This pulley turns the spline nut that rolls a robot's tool. It has to give 2:1 from a 28-tooth HTD 5M pulley, through a belt 25 mm wide. The small pulley has rims that guide the belt.

It stands on the nut's end face. From that face and the nut's axis: a centring bore of Ø34 H7, 2.5 mm deep, and six M5 threads, 11 mm deep, on a 44 mm circle. A 25 mm spline shaft slides through the middle and must not be touched.

Peak torque is 48 N m in both directions, at up to 233 rpm. The pulley is fitted from the side away from the nut. It works in a closed, dry housing and adds to what the arm must swing, so keep it light. 800 a year.

Twice 28 is 56 teeth, 88 mm over the tips. Ready toothed bar in 6061-T6 saves cutting teeth, so the pulley is sawn from it and turned.

The teeth are 27 mm wide, which gives the belt 1 mm to wander on each side. It needs no rims, since the small pulley has them.

A spigot, 2 mm long and 0.02 mm under 34, centres it on the nut. Six M5 screws clamp a 12 mm web. At about 6 kN each, friction carries 36 000 × 0.15 × 0.022 = 119 N m, well over the 48 needed, so the screws aren't sheared at each reversal.

Beyond the web a 74 mm recess takes out weight and hides the screw heads. It leaves 4.8 mm of metal under the tooth roots. The 28 mm bore clears the shaft by 1.5 mm all round.

CAD program (CadQuery, mm):

```python
"""J4 nut pulley."""

import math
import cadquery as cq

CLEAR = {3: 3.4, 4: 4.5, 5: 5.5, 6: 6.6, 8: 9, 10: 11}
LEAD_IN = 0.5

QUILL_D = 25
BELT_PITCH = 5
PITCH_LINE = 0.57
TOOTH_D, TOOTH_DEPTH, TOOTH_FLARE, TOOTH_TIP_R = 3.2, 2.2, 6, 0.45
J4_TEETH = (28, 56)
J4_BELT = (890, 25)
BELT_ROOM = 1


def pitch_d(teeth):
    return teeth * BELT_PITCH / math.pi


def pulley_d(teeth):
    return pitch_d(teeth) - 2 * PITCH_LINE


SPLINE_NUT = (66, 25, 86, 7, 75, 5, 54, 8.5, 71, 44, 34)
PULLEY_CLEAR, PULLEY_GRIP, SPIGOT_H, PULLEY_RECESS = 3, 12, 2, 74
SLIP = 0.02  # comes off a spigot that slips into an H7 bore


def toothed(teeth, width):
    """HTD 5M pulley bar: round-bottomed grooves whose flanks flare out to rounded tips."""
    r = pulley_d(teeth) / 2
    flare = math.radians(TOOTH_FLARE)
    x0, y0 = -TOOTH_D / 2 * math.sin(flare), TOOTH_D / 2 * math.cos(flare)
    x1, y1 = x0 + TOOTH_DEPTH * math.cos(flare), y0 + TOOTH_DEPTH * math.sin(flare)
    groove = (
        cq.Workplane("XY")
        .moveTo(x0, y0)
        .threePointArc((-TOOTH_D / 2, 0), (x0, -y0))
        .lineTo(x1, -y1)
        .lineTo(x1, y1)
        .close()
        .extrude(width)
        .val()
    )
    grooves = (
        cq.Workplane("XY")
        .polarArray(r - TOOTH_DEPTH + TOOTH_D / 2, 0, 360, teeth)
        .eachpoint(lambda loc: groove.moved(loc))
    )
    return (
        cq.Workplane("XY")
        .circle(r)
        .extrude(width)
        .cut(grooves)
        .edges("|Z")
        .filter(lambda e: math.hypot(e.Center().x, e.Center().y) > r - 0.01)
        .fillet(TOOTH_TIP_R)
    )


teeth, nut, shaft = J4_TEETH[1], SPLINE_NUT, QUILL_D
spigot_d, width = nut[10] - SLIP, J4_BELT[1] + 2 * BELT_ROOM
top = (0, 0, width)

spigot = (
    cq.Workplane("XY")
    .circle(spigot_d / 2)
    .extrude(-SPIGOT_H)
    .faces("<Z")
    .chamfer(LEAD_IN)
)

result = (
    toothed(teeth, width)
    .union(spigot)
    .faces(">Z")
    .workplane(origin=top)
    .hole(shaft + PULLEY_CLEAR)
    .faces(">Z")
    .workplane(origin=top)
    .hole(PULLEY_RECESS, width - PULLEY_GRIP)
    .faces(">Z")
    .workplane(origin=top)
    .polarArray(nut[9] / 2, 0, 360, 6)
    .hole(CLEAR[nut[5]])
)
```
